- Brake disc for a hand-guided wrist that turns about an upright axis, which is the datum.
- It is clamped between two 140 mm flanges by six M10 screws on a 114 mm circle, at 30 degrees and every 60 from there. A 69.9 mm spigot passes through it.
- An 8 mm pin at 0 degrees on the same circle takes the torque; a 12 mm hole at 180 degrees, turned under each of the M10 collar screws above the disc, must pass their 8 mm hexagon driver.
- Caliper: reaches 32 mm in from the rim. Its two 28 mm pads are centred 15 mm inside the rim and stand 10 mm apart when open. They need 0.5 mm of air on each side and press with 4,000 N each, at a friction of 0.35.
- A stop peg 22 mm wide sits on the disc, 83 mm from the axis. Two M6 screws hold it, 15 degrees to each side of 0 degrees. It takes knocks of 2.2 kN.
- The brake must hold at least 100 N·m.
- Damp indoor air; 200 a year.

Clearance sets the diameter, not torque. The peg's outer edge is 94 mm from the axis and the caliper reaches in 32 mm, so the disc needs at least 252 mm. At 256 mm the caliper passes the peg by 2 mm. The pads then work at 113 mm and hold 2 × 0.35 × 4,000 × 0.113 = 316 N·m, well over the need.

The open pads leave 10 mm, so 9 mm of disc gives the 0.5 mm of air on each side. It is laser-cut from 9.53 mm S355 plate and ground on both faces to that size, which also makes it flat enough for so small a gap.

The bore is 70.3 mm, loose on the spigot, and the screw holes are 11 mm. The 8 mm pin hole is close, because the pin takes 316 / 0.057 = 5.5 kN at full braking. The peg's two holes are tapped M6. Zinc protects the disc, with the pads' track masked.

The model, in CadQuery:

```python
"""Wrist disc."""

import math
import cadquery as cq

CLEAR = {4: 4.5, 5: 5.5, 6: 6.6, 8: 9, 10: 11, 12: 13.5, 16: 17.5, 20: 22}  # ISO 273 clearance holes
SPRING_PIN_D = 8


def polar(radius, angles):
    return [(radius * math.cos(math.radians(a)), radius * math.sin(math.radians(a))) for a in angles]


def circle_of(count, diameter, start=0):
    return polar(diameter / 2, [start + 360 * k / count for k in range(count)])


DISC_T = 9
A4_DISC_D = 256
# a peg is a web on a curved foot, which two screws hold on a brake disc
PEGS = {
    "Column": dict(radius=159, width=34, foot=12, height=86, screw=12),
    "Wrist": dict(radius=83, width=22, foot=6, height=26, screw=6),
}  # each runs between its spindle's flange and its caliper
PEG_ANGLE = 15
PEG_SCREWS = {name: polar(peg["radius"], (-PEG_ANGLE, PEG_ANGLE)) for name, peg in PEGS.items()}
WRIST_PILOT = 70
WRIST_PCD = 114
WRIST_SCREWS = circle_of(6, WRIST_PCD, 30)
WRIST_PIN, ACCESS_HOLE, ACCESS_D = (WRIST_PCD / 2, 0), (-WRIST_PCD / 2, 0), 12  # the hole is turned under each collar screw, and passes its driver


def disc(diameter, bore, *patterns):
    """Patterns of (places, diameter) holes; the pads' track is masked when it is plated."""
    piece = cq.Workplane("XY").circle(diameter / 2).circle(bore / 2).extrude(DISC_T)
    for places, d in patterns:
        piece = piece.cut(cq.Workplane("XY").pushPoints(places).circle(d / 2).extrude(DISC_T))
    return piece


result = disc(A4_DISC_D, WRIST_PILOT + 0.3, (WRIST_SCREWS, CLEAR[10]), (PEG_SCREWS["Wrist"], PEGS["Wrist"]["screw"]), ([WRIST_PIN], SPRING_PIN_D), ([ACCESS_HOLE], ACCESS_D))
```
